- Holds two battery packs in a robot's side bay; slides out as a drawer with an electronics tray on top.
- Datum: the hull's ribs, z=0; x from mid-bay, y from axle height.
- Ribs: x=±45, 8 wide; M4 at y=−38 and −14. The tray's 1.5 mm flange covers them above y=−5.7; its bolts, at y=−1, need a tool's way.
- Packs: 86 x 50 x 142, 0.66 kg, at x=±48.5, from z=15.5 to 157.5. One long corner has a 7 mm rebate that stops 6 short of the outer end.
- Contact blocks, 10.5 deep with sprung pins: x=±72, M3 screws 18 apart. Two 3.5 mm leads from each pass through the back.
- Clamp bar: seat at z=163, M4 screws at x=0, ±98.5. Its foam pads, 5.5 thick when squeezed, press on the packs.
- Tray underside: y=10.3; tapping screws at x=±97, z=30.5 and 134.5.
- Door bosses support it at y=−47.5.
- Shock 50 g: 650 N from both packs. 6 a year.

Two deep tunnels with ribs, stops and bosses would take many pieces in sheet metal. Laser-sintered PA12 makes them in one, insulates the contacts and needs no tool.

Each tunnel is 86.8 x 50.8 mm, 0.4 mm of play a side, with 2 mm outer walls and a 1.2 mm lead-in at the mouth. A 6 mm rib fits the pack's rebate, so a pack goes in only one way. Two stops per tunnel take the clamp's push and keep it off the contact blocks, which sit on a 3 mm back wall.

Small pads, 1.5 mm high, reach past the tray's flange to the ribs. Holes of 9 mm give a tool its way to the tray's bolts. The clamp's screws are slackened at each battery change, so they need metal inserts. Their holes are 5.6 mm, which suits a common M4 heat-set insert; 5 mm would be 0.6 mm too tight. If the insert's maker asks for another size, that one holds. The 10.2 mm wall between the tunnels keeps 2.3 mm on each side of the middle one, but only 1.1 mm at its face, where the lead-ins narrow it. Large rounded windows in the other walls save mass, but the bottom wall is closed, which costs about 33 g. Windows in it would drop over the door's bosses at x=±44, by up to 6.5 mm, and so the drawer would catch on its way in and out.

CAD program (build123d, mm):

```python
"""Cradle. Two battery tunnels; x along the robot, y up, z out from the hull's ribs. Its mouth rests on the door's lower bosses.

Here z=0 is the back wall's face, 1.5 outside the ribs. Sizes that end in _AT count from the robot's middle plane, 20 inside the ribs.

A rib in each tunnel lets a pack in only with its contacts first and on the outer side, and two stops take the clamp's push."""

import math
from build123d import *

CLEARANCE = {3: 3.4, 4: 4.5, 5: 5.5, 6: 6.6}
TAPPING_PILOT = 2.3
RIB_X, RIB_W, RIB_AT, CRADLE_SCREW_Y, TRAY_BOLT_Y = 45, 8, 20, (-38, -14), -1
BAY_H = 114
COLLAR_L = 271
PANEL_BOSS = 11
BOSS_X = (10 - COLLAR_L / 2, -44, 44, COLLAR_L / 2 - 10)
PANEL_SCREWS = [(x, sy * (BAY_H / 2 - 4)) for x in BOSS_X for sy in (-1, 1)]
BATTERY, BATTERY_X, BATTERY_AT, BATTERY_PLAY = (86, 50, 142), 48.5, 35.5, 0.4  # broadcast camera pack
BUFFER_SET = 5.5
CLAMP_AT = BATTERY_AT + BATTERY[2] + BUFFER_SET
CLAMP_X = 98.5
INSERT = (4, 5.6, 8)  # of a heat-set insert: thread, hole, length
TRAY_W = 165
TRAY_T = 1.5
TRAY_GAP = 3
CRADLE_AT, CRADLE_WALL, CRADLE_BACK, CRADLE_LEAD, CRADLE_STOPS = RIB_AT + TRAY_T, 2, 3, 1.2, (36, 86)
CRADLE_L, CRADLE_BOTTOM = CLAMP_AT - CRADLE_AT, PANEL_SCREWS[0][1] + PANEL_BOSS / 2
KEY_RIB = 6
KEY_RIB_SHORT = 8
CRADLE_TOP = CRADLE_BOTTOM + 2 * CRADLE_WALL + BATTERY[1] + 2 * BATTERY_PLAY
TUNNEL_Y = (CRADLE_BOTTOM + CRADLE_TOP) / 2
BATTERY_Y = TUNNEL_Y - BATTERY_PLAY
CONTACT_X = 72
CONTACT_PITCH = 18
TRAY_SCREWS = [(x, y) for x in (-52, 52) for y in (-97, 97)]
TRAY_X, TRAY_V = RIB_AT + TRAY_W / 2, CRADLE_TOP + TRAY_GAP


def polar(radius, degrees):
    return radius * math.cos(math.radians(degrees)), radius * math.sin(math.radians(degrees))


def bolt_circle(diameter, count, first=0, centre=(0, 0)):
    return [tuple(c + p for c, p in zip(centre, polar(diameter / 2, first + 360 * k / count))) for k in range(count)]


def on(z, points, up=True):
    """Places on the face at height z, which looks up or down."""
    return Locations(*[Location((x, y, z), (0 if up else 180, 0, 0)) for x, y in points])


def chamfered(profile):
    """A lathe profile (r, z) in which each corner with a third figure is chamfered by it."""
    points = []
    for k, (r, z, *size) in enumerate(profile):
        if not size:
            points.append((r, z))
            continue
        for other in (profile[k - 1], profile[(k + 1) % len(profile)]):
            share = size[0] / math.dist((r, z), other[:2])
            points.append((r + (other[0] - r) * share, z + (other[1] - z) * share))
    return points


def half_section(profile):
    return Face(Wire.make_polygon([(r, 0, z) for r, z in chamfered(profile)]))


def cut_round(profile):
    add(Solid.revolve(half_section(profile), 360, Axis.Z), mode=Mode.SUBTRACT)


def plain_hole(diameter, depth, edge=0):
    mouth = [(diameter / 2 + edge, 0), (diameter / 2, -edge)] if edge else [(diameter / 2, 0)]
    cut_round([(0, 0), *mouth, (diameter / 2, -depth), (0, -depth)])


def raise_by(sketch, z, height, mode=Mode.ADD):
    extrude(Pos(0, 0, z) * sketch, amount=height, dir=(0, 0, 1), mode=mode)


def cut_by(sketch, z, height):
    raise_by(sketch, z, height, Mode.SUBTRACT)


def plate(length, width, radius, centre=(0, 0)):
    with BuildSketch() as sketch:
        with Locations(centre):
            RectangleRounded(length, width, radius)
    return sketch.sketch


RIB_SCREWS = [(way * RIB_X, y) for way in (-1, 1) for y in CRADLE_SCREW_Y]
RIB_BOLTS = [(way * RIB_X, TRAY_BOLT_Y) for way in (-1, 1)]
CONTACTS = bolt_circle(2 * CONTACT_X, 2, 0, (0, BATTERY_Y))
CONTACT_SCREWS = [point for contact in CONTACTS for point in bolt_circle(CONTACT_PITCH, 2, 90, contact)]
CLAMP_SCREWS = [(x, TUNNEL_Y) for x in (-CLAMP_X, 0, CLAMP_X)]

tunnel, seat = (BATTERY[0] + 2 * BATTERY_PLAY, BATTERY[1] + 2 * BATTERY_PLAY), BATTERY_AT - CRADLE_AT
width, height = 2 * BATTERY_X + tunnel[0] + 2 * CRADLE_WALL, CRADLE_TOP - CRADLE_BOTTOM
with BuildPart() as cradle:
    raise_by(plate(width, height, 2, (0, TUNNEL_Y)), 0, CRADLE_L)
    for across, along in TRAY_SCREWS:
        raise_by(plate(12, 14, 1, (along - math.copysign(1, along), TRAY_V - 7)), TRAY_X + across - CRADLE_AT - 5, 10)
    for point in CLAMP_SCREWS[::2]:
        raise_by(plate(12, 14, 2, point), CRADLE_L - 16, 16)
    for point in RIB_SCREWS:
        raise_by(plate(RIB_W, 10, 1, point), -TRAY_T, TRAY_T)
    for way in (-1, 1):
        cut_by(plate(*tunnel, 1, (way * BATTERY_X, TUNNEL_Y)), CRADLE_BACK, CRADLE_L)
    chamfer([edge for mouth in cradle.faces().sort_by(Axis.Z)[-1].inner_wires() for edge in mouth.edges()], CRADLE_LEAD)
    for way in (-1, 1):
        corner = (way * (BATTERY_X + (tunnel[0] - KEY_RIB + 1) / 2), TUNNEL_Y + way * (tunnel[1] - KEY_RIB + 1) / 2)
        raise_by(plate(KEY_RIB + 1, KEY_RIB + 1, 0.5, corner), 0, seat + BATTERY[2] - KEY_RIB_SHORT)
        for x in CRADLE_STOPS:
            raise_by(plate(CRADLE_WALL, height - CRADLE_WALL, 0.5, (way * x, TUNNEL_Y)), 0, seat)
        window = Plane.XZ * plate(tunnel[0] - 20, CRADLE_L - 36, 10, (way * BATTERY_X, CRADLE_L / 2 + 4))
        extrude(window, amount=height, dir=(0, 1, 0), mode=Mode.SUBTRACT)  # only the top wall: the bottom one slides on the door's bosses
        cut_by(plate(26, 36, 4, (way * 20, TUNNEL_Y)), 0, CRADLE_BACK)
    extrude(Plane.YZ * plate(BATTERY[1] - 20, CRADLE_L - 56, 10, (TUNNEL_Y, CRADLE_L / 2 + 4)), amount=width, both=True, mode=Mode.SUBTRACT)
    for points, diameter in ((RIB_SCREWS, CLEARANCE[4]), (RIB_BOLTS, 9), (CONTACT_SCREWS, CLEARANCE[3]), (CONTACTS, 8)):
        with on(CRADLE_BACK, points):
            plain_hole(diameter, CRADLE_BACK + TRAY_T)
    with on(CRADLE_L, CLAMP_SCREWS):
        plain_hole(INSERT[1], INSERT[2] + 2)
    with Locations(*[Location((along, TRAY_V, TRAY_X + across - CRADLE_AT), (-90, 0, 0)) for across, along in TRAY_SCREWS]):
        plain_hole(TAPPING_PILOT, 12)

result = cradle.part
```
